Design the right-hand cantilever arm of a glue-dispensing gantry; 60 a year. Distances run forward from its root, where it meets a 60 mm wide flange plate with a 290 mm long rib below. A track seat 55 mm wide lies on top from 193 to 1103 mm. The moving beam puts up to 150 N on it, as far out as 988 mm, and should sag the arm by less than 0.5 mm. At 1148 mm a post stands on top, held by two M5 screws 52 mm apart, with a 5 kg operator box. Its 11 mm loom, an earth wire and a 7 mm pendant lead must run protected from a cabinet above the root; the pendant lead leaves at the post on the inner side, toward the left arm. On the outer side, brackets at 269 and 1081 mm take M5 screws 9 above and 29 below mid-height, and a cover takes M5 screws at 333, 623 and 1013 mm, 8 above it.

Stiffness decides the section, and the leads want a hollow one. I use S235 rectangular tube, 60 x 80 x 3 mm, sawn to 1186 mm, with the 80 upright. Its second moment is 7.1 x 10⁵ mm⁴, so 150 N at 988 mm gives 150 x 988³ / (3 x 210 000 x 7.1 x 10⁵) = 0.32 mm. Beam and operator box together bend it with 148 + 56 N·m; over 17 700 mm³ that is only about 12 MPa in the plain tube.

The leads enter through a 26 mm hole in the top, 43 mm from the root, where the rib backs the tube. They rise through another at 1148 mm, beyond the beam's reach. A third, in the inner side at the same place, lets the pendant lead out.

A 3 mm wall holds fewer than four turns of an M5 thread, so all nine screw points are countersunk holes for rivet nuts: seven on the outer side and two on top. The countersinks let brackets and cover lie flat.

The model, in CadQuery:

```python
"""Right arm, along z from its root, with y up and x outward.

The constants give places in the machine: its y is 1353 at the root and falls toward the tip, its z is 1080 at mid-height.
"""

import cadquery as cq

RIVET_NUT = (7, 10, 11.5, 5.5)  # countersunk rivet nut M5 as set: hole, head, length, thread
TUBE_W, TUBE_H, TUBE_WALL, TUBE_R = 60, 120, 3, 5
COLUMN_Y = 1440
COLUMN_FRONT = COLUMN_Y - TUBE_H / 2
ARM_H, ARM_Z, ARM_TIP, ARM_CAP = 80, 1080, 162, 5
PAD_T = 15
FLANGE_T = 12
ARM_ROOT = COLUMN_FRONT - PAD_T - FLANGE_T
ARM_L = ARM_ROOT - ARM_TIP - ARM_CAP
ARM_CABLE_Y, ARM_WAY = 1310, 26
COVER_SCREWS = (340, 730, 1020)
COVER_SCREW_Z = 1088
POST_Y = 205
POST_HOLES = (-26, 26)
CARRIER_Z = 1070
SUPPORTS = (272, 1084)
SUPPORT_HOLES = 19


def rounded_bar(w, h, r, length):
    return cq.Workplane("XY").rect(w, h).extrude(length).edges("|Z").fillet(r)


def box_tube(w, h, length):
    bore = rounded_bar(w - 2 * TUBE_WALL, h - 2 * TUBE_WALL, TUBE_R - TUBE_WALL, length)
    return rounded_bar(w, h, TUBE_R, length).cut(bore)


def arm_holes():
    return [(y, CARRIER_Z + s * SUPPORT_HOLES) for y in SUPPORTS for s in (-1, 1)] + [(y, COVER_SCREW_Z) for y in COVER_SCREWS]


outer_side = cq.Workplane("YZ", origin=(TUBE_W / 2, 0, 0))
inner_side = cq.Workplane("ZY", origin=(-TUBE_W / 2, 0, 0))
top = cq.Workplane("ZX", origin=(0, ARM_H / 2, 0))

tube = (
    box_tube(TUBE_W, ARM_H, ARM_L)
    .copyWorkplane(outer_side)
    .pushPoints([(z - ARM_Z, ARM_ROOT - y) for y, z in arm_holes()])
    .cskHole(RIVET_NUT[0], RIVET_NUT[1], 90, depth=TUBE_WALL)
)

# the leads of operator box and pendant run inside it
tube = (
    tube.copyWorkplane(top)
    .pushPoints([(ARM_ROOT - y, 0) for y in (POST_Y, ARM_CABLE_Y)])
    .hole(ARM_WAY, TUBE_WALL)
    .copyWorkplane(inner_side)
    .pushPoints([(ARM_ROOT - POST_Y, 0)])
    .hole(ARM_WAY, TUBE_WALL)
    .copyWorkplane(top)
    .pushPoints([(ARM_ROOT - POST_Y - y, 0) for y in POST_HOLES])
    .cskHole(RIVET_NUT[0], RIVET_NUT[1], 90, depth=TUBE_WALL)
)

result = tube
```
